This part is the frame of a miniature screw-driven slide. Heights are from its underside, lengths from its motor end.
- Rail: 9 mm wide, 85 mm long, on the centreline, its bottom at 4.5 mm. M3 screws at 18, 38, 58 and 78 mm reach 3.8 mm below it.
- Two plates, 30 mm wide and 5 mm thick, stand with their feet at 5 mm, outer faces at 0 and 96 mm. Each has a central tongue, 2.96 mm wide and 1.8 mm deep, and two M2.5 threads 7 mm off centre, 2.9 mm from its outer face. Their cap screws come from below.
- A guide block 20 mm wide and a carriage 30 mm wide, underside at 14 mm, pass between the plates.
- Host: M4 screws from below, 7.5 mm off centre at 21 and 75 mm, 4 to 5 mm deep. The underside lies flat on the host.
- Switch brackets: M2.5 screws with nuts, on one side, at 9 and 87 mm, 9 mm up.
- Load: 50 N down, 35 N along. 1,500 a year.

The plates and the rail must share one centreline, so everything that locates them is milled from above. The piece is 6061 flat bar, anodised black.

A groove 0.5 mm deep and 9.05 mm wide takes the rail. In line with it, a keyway 3 mm wide and 2 mm deep at each end takes a tongue. It is 0.2 mm deeper than the tongue, so the plate rests on its foot.

The floor is 5 mm thick. That gives the M4 screws up to 4.7 mm of thread, and leaves 2.3 mm under the plate screws' heads, which sit 0.2 mm inside the underside in 2.7 mm counterbores.

The side walls are 1.5 mm thick and stop at 13 mm, 1 mm below the carriage. The channel is 27 mm wide, which leaves 3.5 mm beside the block for the switch screws' nuts. At both ends the walls are cut away over 5 mm, so that the plates stand across the full width.

CAD program (CadQuery, mm):

```python
"""Base."""

import cadquery as cq

WIDTH = 30
LENGTH = 96
LEAD_IN = 0.3
M2_5 = (2.5, 0.45, 2.7, 4.5, 2.5, 2)
M3 = (3, 0.5, 3.4, 5.5, 3, 2.5)
M4 = (4, 0.7, 4.5, 7, 4, 3)
M2_5_CBORE_D, M2_5_CBORE_H = 4.8, 2.7  # for the plates' cap screws
BASE_H = 13
FLOOR = 5
WALL = 1.5
RAIL_SEAT_Z = 4.5  # a groove that locates the rail and runs out under the plates
RAIL_SEAT_W, RAIL_SEAT_L, RAIL_SEAT_R = 9.05, 91, 2.5
KEYWAY_W, KEYWAY_H = 3, 2  # in line with the rail's seat, for each plate's tongue
MOUNT_X, MOUNT_END = 7.5, 21  # four M4 for the host, whose screws go 4 to 5 deep
SWITCH_HOLE_D, SWITCH_HOLE_END, SWITCH_HOLE_Z = M2_5[2], 9, 9  # for an M2.5 screw with its nut inside the wall
PLATE_T = 5
FOOT_X = 7
FOOT_END = 2.9
RAIL_PITCH = 20
RAIL_HOLES = 4


def pattern(x, y):
    return [(i * x, j * y) for i, j in ((1, 1), (-1, 1), (-1, -1), (1, -1))]


RAIL_YS = [LENGTH / 2 + RAIL_PITCH * (k - (RAIL_HOLES - 1) / 2) for k in range(RAIL_HOLES)]
FOOT_HOLES = pattern(FOOT_X, LENGTH / 2 - FOOT_END)  # from the middle of the base
MOUNT_HOLES = [(x, LENGTH / 2 + y) for x, y in pattern(MOUNT_X, LENGTH / 2 - MOUNT_END)]
SWITCH_YS = [SWITCH_HOLE_END, LENGTH - SWITCH_HOLE_END]

floor = cq.Workplane("XY", origin=(0, 0, FLOOR))
rail_seat = cq.Sketch().rect(RAIL_SEAT_W, RAIL_SEAT_L).vertices().fillet(RAIL_SEAT_R)
keyway = cq.Workplane("XY", origin=(0, 0, FLOOR - KEYWAY_H))

result = (
    cq.Workplane("XY")
    .box(WIDTH, LENGTH, BASE_H, centered=(True, False, False))
    # channel, and a step for each plate
    .copyWorkplane(floor)
    .pushPoints([(0, LENGTH / 2)])
    .rect(WIDTH - 2 * WALL, LENGTH)
    .cutBlind(BASE_H)
    .copyWorkplane(floor)
    .pushPoints([(0, PLATE_T / 2), (0, LENGTH - PLATE_T / 2)])
    .rect(WIDTH, PLATE_T)
    .cutBlind(BASE_H)
    .copyWorkplane(cq.Workplane("XY", origin=(0, LENGTH / 2, RAIL_SEAT_Z)))
    .placeSketch(rail_seat)
    .cutBlind(FLOOR)
    .copyWorkplane(keyway)
    .pushPoints([(0, 0), (0, LENGTH)])
    .slot2D(2 * PLATE_T + KEYWAY_W, KEYWAY_W, 90)
    .cutBlind(FLOOR)
    .copyWorkplane(keyway)
    .pushPoints([(0, 0), (0, LENGTH)])
    .polygon(4, KEYWAY_W + 2 * LEAD_IN)  # lead-in
    .cutBlind(FLOOR)
    .copyWorkplane(cq.Workplane("XY", origin=(0, 0, RAIL_SEAT_Z)))
    .pushPoints([(0, y) for y in RAIL_YS])
    .hole(M3[0])
    .copyWorkplane(floor)
    .pushPoints(MOUNT_HOLES)
    .cskHole(M4[0], M4[0] + 2 * LEAD_IN, 90)
    .faces("<Z")
    .workplane(origin=(0, LENGTH / 2, 0))
    .pushPoints(FOOT_HOLES)
    .cboreHole(M2_5[2], M2_5_CBORE_D, M2_5_CBORE_H)
    # for limit switch brackets
    .copyWorkplane(cq.Workplane("YZ", origin=(WIDTH / 2, 0, 0)))
    .pushPoints([(y, SWITCH_HOLE_Z) for y in SWITCH_YS])
    .circle(SWITCH_HOLE_D / 2)
    .cutBlind(-WALL)
)
```
